The battery of our robot mower needs a seat inside the chassis. It weighs 10 kg, measures 166 mm fore and aft by 208 across at its top, and tapers by 1 degree a side over its 192 mm height. Two pegs under it, 13.5 mm at the root, 11.7 at the tip and 12 long, stand 70 mm to the left and right of the middle.

Take the middle of the battery's underside as datum. The chassis walls are flat steel, 137 mm to the left and right, and the seat has to join both. The battery is lowered from above by hand and must find its place without being watched. Screws near its top hold it down; that is not your concern. Allow for shocks of 5 g, so 490 N downward. Some water and grass dust will get in. We build 4,000 machines a year.

A channel across the chassis does the job with two folds and four guides welded in. I cut it from 2 mm S235 and weld it between the walls, so it also ties them together, then coat it with them.

The uprights are 176 mm apart inside, 6 mm clear of the seated battery at each end, and rise 110 mm above the floor to guide it down. They also make the channel stiff. Taking the 490 N at the middle of the 274 mm span, the moment is 34 N m; two uprights of 2 x 110 mm have 8,070 mm3, so the stress in them is about 4 MPa. The floor works harder, as it carries the load to the uprights across 176 mm. Each side of the opening takes 245 N, spread over the battery's 159 mm, so the moment is 5.9 N m; at the countersunk peg hole 72 mm of 2 mm steel is left, or 48 mm3, so the stress is about 123 MPa. Mild steel, which yields at 235 MPa, is still enough.

Two 14 mm holes take the pegs. With the uprights alone, the battery would not find them unwatched: a peg's tip enters a plain hole only within 1.2 mm, while the uprights let the battery land over 6 mm off fore and aft, and do not guide it sideways. So there is a guide of 2 mm steel on each of the battery's four sides, 160 mm wide fore and aft and 60 mm wide to the left and right, with its face 81 mm from the middle fore and aft and 102 mm to the left and right. Each stands upright for 20 mm, then leans out by 30 degrees until it meets the upright or wall behind it, about 32 mm above the floor fore and aft and 81 mm at the sides. It is welded there along its top, so that no ledge is left to catch the battery, and to the floor at its ends. The hollow behind it stays open at both ends, so that water runs out, and gets cavity wax after the coating, which barely reaches in there. The wide guides reach past the pegs and keep the battery from turning, so the pegs come down within 1.4 mm each way, or 2 mm in all. The peg holes are countersunk to 17 mm, which takes in a tip 2.6 mm off.

A 110 x 96 mm opening in the floor saves 0.17 kg, and it leaves 13.5 mm of steel beside each countersink. It does not drain the seat, for the battery sits on it, and the uprights and walls shut in the water that runs down beside the battery. So the floor has a 10 mm drain hole in each corner, 70 mm fore or aft of the middle and 120 mm to the side.

The model, in build123d:

```python
"""Battery well. X points forward, Y left and Z up; the middle of the battery's underside is at (-160, 0, 111)."""

import math
from build123d import *

SIDES = (1, -1)  # left, right
THIN = 2
SHEET = 3
TUB_Y = 140
TUB_IN = TUB_Y - SHEET
WELL_X, WELL_Z = (-248, -72), 111
BATTERY_X = -160
BATTERY_PEGS = [(0, 70)]
END_GUIDE, SIDE_GUIDE = (81, 160), (102, 60)  # from the battery's middle to the guide's face, and the guide's width
GUIDE_H, GUIDE_LEAN = 20, 30  # height of the upright part; degrees by which the rest leans out
WELL_DRAINS = [(-70, 120), (70, 120)]  # from the battery's middle, clear of its underside
Z = Vector(0, 0, 1)
CUT = Mode.SUBTRACT
AT = {"z": lambda u, v, w: Vector(u, v, w), "y": lambda u, v, w: Vector(u, w, v), "x": lambda u, v, w: Vector(w, u, v)}


def rect(u0, u1, v0, v1, r=0):
    return [(u0, v0, r), (u1, v0, r), (u1, v1, r), (u0, v1, r)]


def corners(points):
    for a, b, c in zip([points[-1], *points], points, [*points[1:], points[0]]):
        p = Vector(*b[:2])
        yield p, (p - Vector(*a[:2])).normalized(), (Vector(*c[:2]) - p).normalized(), b[2] if len(b) > 2 else 0


def inset(points, t):
    """The outline moved inward by t, its radii with it."""
    hand = math.copysign(1, sum(a[0] * b[1] - a[1] * b[0] for a, b in zip(points, [*points[1:], points[0]])))
    moved = []
    for p, come, go, r in corners(points):
        q = p + Z.cross(come + go) * (hand * t / (1 + come.dot(go)))
        moved.append((q.X, q.Y, r and max(r - t * math.copysign(1, hand * come.cross(go).Z), 0.6)))
    return moved


def ring(points, level=0, axis="z", slope=0):
    """A closed wire through corners (u, v, radius), square to an axis; slope lifts it along u."""
    def at(p):
        return AT[axis](p.X, p.Y, level + slope * p.X)

    turns = []
    for p, come, go, r in corners(points):
        half = math.acos(max(-1, min(1, come.dot(go)))) / 2
        run = r * math.tan(half)
        turns.append((p - come * run, r and p + (go - come).normalized() * (r / math.cos(half) - r), p + go * run, r))
    edges = []
    for (a, mid, b, r), following in zip(turns, [*turns[1:], turns[0]]):
        if r:
            edges.append(Edge.make_three_point_arc(at(a), at(mid), at(b)))
        if (following[0] - b).length > 1e-6:
            edges.append(Edge.make_line(at(b), at(following[0])))
    return Wire(edges)


def shape(points):
    """The outline as a face for a sketch."""
    face = Face(ring(points))
    return face if face.normal_at().Z > 0 else -face


def stack(rows, axis="z", smooth=False):
    """A loft through rows of (level, outline) or (level, outline, slope)."""
    return Solid.make_loft([ring(points, level, axis, *slope) for level, points, *slope in rows], ruled=not smooth)


def prism(points, start, end, axis="z", draft=0):
    """The outline drawn from start to end along an axis; it narrows by the draft on its way."""
    if draft:
        return stack([(start, inset(points, 0)), (end, inset(points, abs(end - start) * math.tan(math.radians(draft))))], axis)
    return Solid.extrude(Face(ring(points, start, axis)), AT[axis](0, 0, end - start))


def peg(at, way, d, length, draft=0):
    """A round boss or hole from a point along a direction; it narrows by the draft on its way."""
    plane = Plane(at, z_dir=way)
    if draft:
        return Solid.make_cone(d / 2, d / 2 - length * math.tan(math.radians(draft)), length, plane)
    return Solid.make_cylinder(d / 2, length, plane)


def holes(spots, d, start, end, axis="z", draft=0):
    return [peg(AT[axis](u, v, start), AT[axis](0, 0, end - start), d, abs(end - start), draft) for u, v in spots]


def pairs(spots):
    """Each plan position on the left and on the right."""
    return [(x, s * y) for x, y in spots for s in SIDES]


def folded(path, t, r=None):
    """The section of a sheet of thickness t whose middle follows the path, with bends of inner radius r."""
    r, line = r or t, [Vector(*p) for p in path]
    ways = [(b - a).normalized() for a, b in zip(line, line[1:])]
    faces = []
    for side in SIDES:
        face = []
        for p, come, go in zip(line, [ways[0], *ways], [*ways, ways[-1]]):
            q, turn = p + Z.cross(come + go) * (side * t / 2 / (1 + come.dot(go))), come.cross(go).Z
            face.append((q.X, q.Y, 0 if abs(turn) < 1e-9 else r + t * (turn * side < 0)))
        faces.append(face)
    return faces[0] + faces[1][::-1]


def guide(face, stop):
    """A guide's section, outward from the battery's middle: upright, then leaning out to the upright or wall behind it."""
    lean, knee = math.tan(math.radians(GUIDE_LEAN)), WELL_Z + GUIDE_H
    back = knee - THIN * math.tan(math.radians(GUIDE_LEAN / 2))
    return [(face, WELL_Z), (face, knee, 2 * THIN), (stop, knee + (stop - face) / lean),
            (stop, back + (stop - face - THIN) / lean), (face + THIN, back, THIN), (face + THIN, WELL_Z)]


(x0, x1), h = WELL_X, THIN / 2
with BuildPart() as p:
    with BuildSketch(Plane.XZ):
        add(shape(folded([(x0 - h, WELL_Z + 110), (x0 - h, WELL_Z - h), (x1 + h, WELL_Z - h), (x1 + h, WELL_Z + 110)], THIN)))
    extrude(amount=TUB_IN, both=True)
    # guides fore and aft, and to the left and right
    for s in SIDES:
        (end, end_w), (side, side_w) = END_GUIDE, SIDE_GUIDE
        add(prism([(BATTERY_X + s * u, *rest) for u, *rest in guide(end, x1 - BATTERY_X)], -end_w / 2, end_w / 2, "y"))
        add(prism([(s * u, *rest) for u, *rest in guide(side, TUB_IN)], BATTERY_X - side_w / 2, BATTERY_X + side_w / 2, "x"))
    spots = [(BATTERY_X + x, y) for x, y in pairs(BATTERY_PEGS)]
    add(holes(spots, 14, WELL_Z - THIN, WELL_Z), mode=CUT)
    add(holes(spots, 17, WELL_Z, WELL_Z - THIN, draft=45), mode=CUT)  # countersinks that take in the pegs' tips
    add(holes([(BATTERY_X + x, y) for x, y in pairs(WELL_DRAINS)], 10, WELL_Z - THIN, WELL_Z), mode=CUT)
    add(prism(rect(BATTERY_X - 55, BATTERY_X + 55, -48, 48, 12), WELL_Z - THIN, WELL_Z), mode=CUT)

result = p.part
```
